- Holds the sheet cover above a scanner's viewing slit at the end of a vehicle. Nothing may stand in the slit.
- Datum: vehicle centre, x to the right as seen from in front of the vehicle, y to the rear, z from the floor.
- Chassis end wall: face at y −720, from x −316 to 316, of steel.
- Cover: starts at x −270. Its inner face is at y −828 up to x 350, then slants back 8.1° toward a rounded corner at x 588. It is steel, weighs about 2 kg and never comes off.
- Slit: top edge at z 205; beam at z 192.
- Sheet linings pass above the slit on the left from (−512, −580) to (−268, −822), and on the right from (512, −665) to (582, −740). Stay between them.
- Jolts up to 3 g, so 60 N.
- 80 a year.

With no post allowed below, the cover must hang on something that reaches out from the end wall. A flat plate lying on the slit's top edge does this and also closes the slit from above.

It is laser cut from 6 mm S235 and welded to the wall and to the cover's inside. Its front edge follows the cover's inner face, so the weld has no gap to bridge. The left end is cut at a slant, behind the lining there; the right end stops at x 532, short of the other lining.

That right end overhangs the wall by 216 mm. Taken as a cantilever 100 mm wide with all 60 N at its tip, it sags 0.5 mm, against 13 mm down to the beam. At half the thickness it would sag eight times as much.

The model, in CadQuery:

```python
"""Fascia shelf."""

import cadquery as cq

HALF_W, HALF_L, BOW, BOW_AT, BOW_R, CORNER_R = 590, 830, 34, 350, 300, 100
COVER_T = 2
SLOT_END = 270
SLIT_TOP = 205
TUB_W = 310
TUB_L = 720
WALL_T = 6
LINER_AT = 512
TUB_OUT = TUB_W + WALL_T
OUTLINE = [(s * x, s * y) for s in (1, -1) for x, y in ((-HALF_W, BOW - HALF_L), (-BOW_AT, -HALF_L), (BOW_AT, -HALF_L), (HALF_W, BOW - HALF_L))]


def plan(inset, z, height):
    """The base's outline."""
    return (
        cq.Workplane("XY", origin=(0, 0, z))
        .polyline(OUTLINE).close()
        .offset2D(-inset)
        .extrude(height)
        .edges("|Z and (<Y or >Y)").fillet(BOW_R - inset)
        .edges("|Z and (<X or >X)").fillet(CORNER_R - inset)
    )


def make_fascia_shelf():
    """Roofs the slit, and carries the fascia from the tub, so that nothing stands in the beam."""
    shelf = (
        cq.Workplane("XY", origin=(0, 0, SLIT_TOP))
        .polyline([
            (-TUB_OUT, -TUB_L),
            (-TUB_OUT, -TUB_L - 30),
            (30 - SLOT_END, -HALF_L),
            (LINER_AT + 20, -HALF_L),
            (LINER_AT + 20, -TUB_L),
        ])
        .close()
        .extrude(WALL_T)
    )
    return shelf.intersect(plan(COVER_T, SLIT_TOP, WALL_T))


result = make_fascia_shelf()
```
